The control head of our heated bath stands 15 mm above a steel plate that covers liquid at up to 150 °C. A low frame fills that gap. The pump motor's fan blows down into it through the head's floor, and the air has to escape sideways, taking vapour with it.

Please design the frame's front and left walls as one piece. From the pump axis, x to the right and y to the rear, their outer faces lie at y = -69 and x = -80 mm. The other two walls are a separate part of 1.2 mm sheet, with outer faces at x = 80 and y = 107; its rear wall stops at x = -78.8. Together they must close the rectangle.

Four spacers inside the frame carry the motor, so the walls only steady the head's edges. Expect condensation and spilt water, glycol or silicone oil. Quantity: 3,000 a year. Our deburring tumbler takes nothing longer than 300 mm.

This is a strip of 1.2 mm stainless 304, 15 mm high, laser-cut and folded once. Stainless stands the condensation and welds to the plate and to the other walls; it is passivated after welding.

The left wall is 176 mm long and ends flush with the rear wall's outer face. The front wall is 158.8 mm long and butts against the inside of the right wall at x = 78.8. Each corner is therefore either a fold or a plain butt to weld.

Air leaves through 18 slots of 17.5 x 3 mm: twelve in the left wall, in rows of seven and five, and six in front. That is 18 x 52.5 = 945 mm² of opening. The lowest slots start 5.3 mm above the plate, so the weld at the foot runs along whole metal.

The flat strip is over 330 mm long and can't be tumbled. Its cut edges are brushed before folding, with a 0.25 mm break.

CAD program (CadQuery, mm):

```python
"""Front riser."""

import cadquery as cq

FRAME_T = 1.2
EDGE_BREAK = 0.25  # on the cut edges of sheets that are too large to tumble
RISER_W, RISER_FRONT, RISER_REAR, RISER_H = 160, -69, 107, 15
SLOT, SLOT_PITCH, SLOT_Y = (17.5, 3), 22.8, 23

x = -RISER_W / 2
r = 2 * FRAME_T  # outside bend radius

# Half of the vented frame that lifts the head off the hot plate: one side and one end
riser = (
    cq.Workplane("XY")
    .moveTo(x, RISER_REAR)
    .lineTo(x, RISER_FRONT + r)
    .tangentArcPoint((r, -r))
    .lineTo(-x - FRAME_T, RISER_FRONT)
    .lineTo(-x - FRAME_T, RISER_FRONT + FRAME_T)
    .lineTo(x + r, RISER_FRONT + FRAME_T)
    .tangentArcPoint((FRAME_T - r, r - FRAME_T))
    .lineTo(x + FRAME_T, RISER_REAR)
    .close()
    .extrude(RISER_H)
)

for z, count in ((6.8, 7), (11.6, 5)):
    riser = riser.cut(
        cq.Workplane("YZ", origin=(0, SLOT_Y, z))
        .rarray(SLOT_PITCH, 1, count, 1)
        .rect(*SLOT)
        .extrude(x)
    )

riser = riser.cut(
    cq.Workplane("XZ", origin=(0, 0, 9))
    .rarray(SLOT_PITCH, 1, 6, 1)
    .rect(*SLOT)
    .extrude(-RISER_FRONT)
)

# The cut edges are broken, but for the ends of the narrow slots
result = (
    riser.edges("#Z or (|Z and (>X or >Y))")
    .filter(lambda e: e.Length() > 4 * FRAME_T)
    .chamfer(EDGE_BREAK)
)
```
